Please design the support for the emergency-lowering release on a patient lift's arm. All sizes are from the release's axis.

The arm ends here in two upright steel plates, each 5 mm thick and 60 mm apart over their outer faces. Their level top edges run from 14 to 36 mm behind the axis. The release hangs between them. Its body reaches 18 mm ahead of the axis, its top is level with the plates' edges, and a 12 mm bush stands up from it. It has two M4 threads, 15 mm to the left and right. Above the level of the plates' edges a plastic hood leaves only 5 mm at the middle; it falls by 3° to each side, to 3.4 mm at the plates' outer faces. The bush must go on up through it.

In a hurry, a carer may push or pull the lever with 100 N, 60 mm above the plates' edges. One per machine, 500 machines a year.

With 3.4 to 5 mm of height for everything, a flat plate on top of the arm is the natural answer. I take 3 mm S355, laser cut to 56 × 60 mm and welded along both arm plates. That leaves 2 mm below the hood at the middle, 1.2 mm at the screws and only 0.4 mm at the outer edges, so no weld may stand above the plate. An M4 button head of 2.2 mm has no room, so the two screw holes are countersunk to 9.2 mm.

The plate covers the full 22 mm of each top edge and reaches forward over the release's body, ending 20 mm ahead of the axis. The hand's force gives 100 × 0.06 = 6 N m. Beside the window and the screw holes about 29 mm of width is left, or 44 mm³, so the stress is about 137 MPa, and it needs no folded edge or rib.

A square window of 12.4 mm lets the bush through. The plate is powder coated together with the arm.

The part in FreeCAD (millimetres):

```python
"""Release bracket."""

import FreeCAD as App
import Part
from FreeCAD import Vector

SIDES = (-1, 1)
SHEET = 3
PLATE = 5
CLEAR = {3: 3.4, 4: 4.5, 5: 5.5, 6: 6.6, 8: 9}  # ISO 273 medium
ARM_TUBE = 50
ARM_HALF = ARM_TUBE / 2 + PLATE
RELEASE_AT = -14
RELEASE_HOLE = 12.4
RELEASE_SCREW_Y = 15
RELEASE_SINK_D = 9.2
FINGER = (0, 22)
BRACKET_FRONT = -34


def panel(x0, x1, y0, y1, r=0):
    plate = Part.makeBox(x1 - x0, y1 - y0, SHEET, Vector(x0, y0, 0))
    if r:
        plate = plate.makeFillet(r, [e for e in plate.Edges if e.BoundBox.ZLength > SHEET / 2])
    return plate


def release_bracket_blank():
    """From the release's axis."""
    r = RELEASE_HOLE / 2
    outline = panel(BRACKET_FRONT - RELEASE_AT, FINGER[1] - RELEASE_AT, -ARM_HALF, ARM_HALF, 3)
    return outline.cut(panel(-r, r, -r, r))


part = release_bracket_blank()
sink_depth = (RELEASE_SINK_D - CLEAR[4]) / 2  # 90 degree countersink
for side in SIDES:
    y = side * RELEASE_SCREW_Y
    hole = Part.makeCylinder(CLEAR[4] / 2, SHEET, Vector(0, y, 0))
    sink = Part.makeCone(CLEAR[4] / 2, RELEASE_SINK_D / 2, sink_depth, Vector(0, y, SHEET - sink_depth))
    part = part.cut(hole).cut(sink)

result = part
Part.show(result)
```
